Each finger of a gripper needs a steady push toward open, so that its gear teeth never change flanks. The finger's weight can pull the other way with 40 N mm, and its shaft turns 73.5° for each of five million grips. Distances are from the shaft's axis and from the middle of the pinion. The pinion's boss, 13 mm across, ends 6 mm from the middle, and a bearing wall stands at 13.4 mm. A 10.4 mm spacer runs between them. The pinion's side face, at 4.5 mm, has a hole 1.2 mm wide and 4 mm deep, 7.5 mm from the axis. The housing offers a wall 7.9 mm to one side of the axis and about 18 mm below it. The drive can spare 0.1 N m a finger. We fit 900 a year.

The torque must stay above 40 and below 100 N mm through 73.5°, which asks for a soft spring that is well wound up at rest. Wire of 0.9 mm on a 15 mm mean coil with 5.8 turns gives about 24 N mm a radian. Wound up by some 140° with the finger open, it pushes with 57 N mm, and with 88 N mm when closed.

The program draws the spring free, as the winder makes it. With the finger 46.5° out from upright it sits wound up by 150°, and has 6.2 turns on a 14 mm mean coil. Made to that shape, it would push with nothing there and with only 26 N mm when closed, short of the 40 it must beat.

The bending stress at the closed end is 32 × 88/(π × 0.9³) = 1,230 MPa, before the coil's curvature is counted. That is high but swings by only a third, and life is to be tested.

At a free pitch of 1.02 mm the coil occupies 6.8 of the 7.4 mm between boss and wall. Winding up puts more turns into the same length, and the pitch falls to 0.92 mm when closed, still over the wire's 0.9 mm. One end runs straight for 18 mm and leans on the housing. The other turns through a 2 mm bend into the pinion's hole, so neither end needs a fastener. It is wound from spring steel wire.

CAD program (CadQuery, mm):

```python
"""Root spring, drawn free, as the winder makes it. It sits wound up by 150 degrees with the finger 46.5 degrees out from upright."""

import math
import cadquery as cq

POSE = 46.5
SPRING_WIRE = 0.9
SPRING_R = 7  # radius, pitch and turns are given as it sits
SPRING_PITCH = 0.95
SPRING_TURNS = 6
SPRING_FREE = 150  # it is wound up by so many degrees as it sits
SPRING_LEG, SPRING_LEAN = 18, 1.4  # the long leg bears on the housing's wall
SPRING_LEAD, SPRING_BEND, SPRING_HOOK, SPRING_Y = 2.7, 2, 3, 6.6  # the short one turns into a hole in the pinion
HOOK_AT = -130
HOOK_ANGLE = 270 - POSE + HOOK_AT  # in the finger's plane
SPRING_COIL = 360 * SPRING_TURNS + HOOK_ANGLE - math.degrees(math.atan2(SPRING_LEAD, SPRING_R)) - SPRING_LEAN
FREE_COIL = SPRING_COIL - SPRING_FREE
UNWOUND = SPRING_COIL / FREE_COIL  # radius and pitch are so much larger when free: wire and coil keep their lengths


def polar(r, azimuth, z=0):
    return (r * math.cos(math.radians(azimuth)), r * math.sin(math.radians(azimuth)), z)


def spring_wire():
    """The root spring's centre line in its finger's plane, from the long leg's tip to the hook's."""
    rise = SPRING_PITCH * SPRING_COIL / 360
    leg, lead = (cq.Vector(*polar(1, SPRING_LEAN + turn + 90)) for turn in (0, FREE_COIL))
    up = cq.Vector(0, 0, 1)
    helix = cq.Wire.makeHelix(SPRING_PITCH * UNWOUND, rise, SPRING_R * UNWOUND, center=cq.Vector(0, 0, -SPRING_Y - rise))
    coil = helix.rotate(cq.Vector(0, 0, 0), up, SPRING_LEAN).Edges()[0]
    start, end = coil.startPoint(), coil.endPoint()
    tip = start - leg * SPRING_LEG
    bend = end + lead * (SPRING_LEAD - SPRING_BEND)
    hook = bend + (lead + up) * SPRING_BEND
    wire = cq.Wire.assembleEdges(
        [
            cq.Edge.makeLine(tip, start),
            coil,
            cq.Edge.makeLine(end, bend),
            cq.Edge.makeTangentArc(bend, lead, hook),
            cq.Edge.makeLine(hook, hook + up * SPRING_HOOK),
        ]
    )
    return wire, cq.Plane(origin=tip, normal=leg)


path, tip_plane = spring_wire()
result = cq.Workplane(tip_plane).circle(SPRING_WIRE / 2).sweep(path, transition="transformed")
```
